Where 48 PTFE lines of 1.6 mm leave a shaker, a metal jaw clamps them side by side against a metal comb, and this pad lies between jaw and lines so that they are held without being crushed. Taken from the comb's middle, the lines lie in pockets 1.3 mm deep, from -21.6 to 21.6 mm and from 27.6 to 49.2 mm on both sides; the jaw is 106 x 9 mm, has M3 screws at ±24.6 mm and is drawn up to 1.8 mm from the comb's face. Acid vapour surrounds it, the lines are tugged at up to 600 rpm, and 25 pads a year are wanted.

The lines stand 0.3 mm out of their pockets and won't all be equally thick, so the pad must give. PTFE also creeps away from a hard clamp, and rubber follows it. I choose EPDM of 40 Shore A, for the acid vapour and for its softness.

The thickness follows from the gap. Over a line there is 1.8 + 1.3 - 1.6 = 1.5 mm, so a 2 mm pad is squeezed by 0.5 mm, a quarter. On the bare comb between the pockets it is squeezed by only 0.2 mm, so most of the pressure goes to the lines.

The outline copies the jaw, 106 x 9 mm, which gives every line 9 mm of grip. Two 3.4 mm holes let the jaw's screws through, which locate the pad. It is laser-cut from sheet, with no tool to pay for.

The model, in OpenSCAD:

```openscad
// Comb pad.

$fn = 96;

CLEAR_3 = 3.4;
ALONG = 8;
ACROSS = 6;
RISER_L = 110;
LINE_PITCH = 1.8;
PAD_T = 2;
COMB_H = 9;
COMB_R = 2;
COMB_GROUP = LINE_PITCH * ALONG * ACROSS / 4;
COMB_LAND = 6;
JAW_L = RISER_L - 2 * COMB_R;
JAW_SCREWS = [for (s = [-1, 1]) [0, s * (COMB_GROUP + COMB_LAND / 2)]];

module strip(thickness) {
    linear_extrude(thickness)
        difference() {
            square([COMB_H, JAW_L], center = true);
            for (p = JAW_SCREWS)
                translate(p) circle(d = CLEAR_3);
        }
}

strip(PAD_T);
```
